Steel plates are held to a T-slot table while they are drilled. Design the strap that bridges from the plate's edge to the table.

Measure from the strap's tip, which rests on the plate.

- Plates are 30 to 70 thick and the strap must sit level on all of them.
- An M12 stud from the T-slot pulls it down, nominally 80 from the tip. The strap must shift at least 30 either way on the stud.
- An M12 x 100 bolt, threaded through the strap 160 from the tip, props the rear. It stands on a loose pad 8 high on the table.
- The stud is tightened to 36 N m, about 15 kN.
- The table bar underneath is 80 wide; stay within it.
- The tip should let a drill holder come close.
- Coolant, chips and daily handling.
- 96 a year.

Treat the strap as a beam: at mid-span the 15 kN stud leaves 7.5 kN at the tip and makes 600 N m. The section there is 25 high and 40 wide less a 13.5 slot, so the stress is 600,000 / (26.5 x 25² / 6) = 217 MPa. C45, quenched and tempered to about 700 MPa and zinc plated, yields at about 370 MPa and takes that and the knocks. It must not be made much harder, or the hydrogen from the plating can crack it.

It is milled from square bar, profiled from the side. The slot is 85 long, which gives 36.5 of shift either way. The rear drops 20 into a heel, so the prop bolt has 45 of thread instead of 25. On a 30 plate the heel still clears the pad by 2. A 30 radius eases the change of depth beside the slot.

The tip is bevelled down to 17 high and tapered to 24 wide, to make room for the tool. Overall length is 180. Left sharp, the edges would cut the hands that shift the strap, so all outer edges and those of the slot are rounded 0.5 before plating. That is done by hand: a chamfer cutter at one height would miss the slot's lower edge where it runs down the slope to the heel.

The part in CadQuery (millimetres):

```python
"""Clamp strap. Its nose lies on the work, and the bolt in its deep heel sets it level."""

import cadquery as cq

STRAP_L, STRAP_W, STRAP_H, STRAP_NOSE, STRAP_SLOT, STRAP_SLOT_W = 180, 40, 25, 490, 85, 13.5
STRAP_BEVEL, STRAP_TAPER = (25, 8), (15, 8)  # of the nose, on top and on each side: length, depth
HEEL_L, HEEL_DROP, HEEL_RAMP, HEEL_R = 40, 20, 45, 30  # the block under its rear end
STRAP_EDGE = 0.5  # radius on its edges, for the hands that shift it
STUD_X = 570
HEEL_X = 650
STUD_D = 12
HANDS = (-1, 1)

STRAP_THROAT = (STRAP_L - HEEL_L - HEEL_RAMP, 0)
STRAP_SIDE = [(0, 0), STRAP_THROAT, (STRAP_L - HEEL_L, -HEEL_DROP), (STRAP_L, -HEEL_DROP), (STRAP_L, STRAP_H), (STRAP_BEVEL[0], STRAP_H), (0, STRAP_H - STRAP_BEVEL[1])]


def is_sharp(edge):
    """Within the slot's length, an edge square to the strap is only a seam, where a round face runs out into a flat one."""
    return edge.BoundingBox().xlen > 0.1 or abs(edge.Center().x - (STUD_X - STRAP_NOSE)) > STRAP_SLOT / 2


strap = (
    cq.Workplane("XZ")
    .polyline(STRAP_SIDE)
    .close()
    .extrude(STRAP_W / 2, both=True)
    .edges(cq.selectors.NearestToPointSelector((STRAP_THROAT[0], 0, STRAP_THROAT[1])))
    .fillet(HEEL_R)
)
for s in HANDS:
    taper = (
        cq.Workplane("XY")
        .polyline([(0, s * STRAP_W / 2), (STRAP_TAPER[0], s * STRAP_W / 2), (0, s * (STRAP_W / 2 - STRAP_TAPER[1]))])
        .close()
        .extrude(STRAP_H)
    )
    strap = strap.cut(taper)

slot = (
    cq.Workplane("XY", origin=(STUD_X - STRAP_NOSE, 0, -HEEL_DROP))
    .slot2D(STRAP_SLOT, STRAP_SLOT_W)
    .extrude(HEEL_DROP + STRAP_H)
)
strap = strap.cut(slot).edges().filter(is_sharp).fillet(STRAP_EDGE)

bolt_hole = (
    cq.Workplane("XY", origin=(HEEL_X - STRAP_NOSE, 0, -HEEL_DROP))
    .circle(STUD_D / 2)
    .extrude(HEEL_DROP + STRAP_H)
)
result = strap.cut(bolt_hole)
```
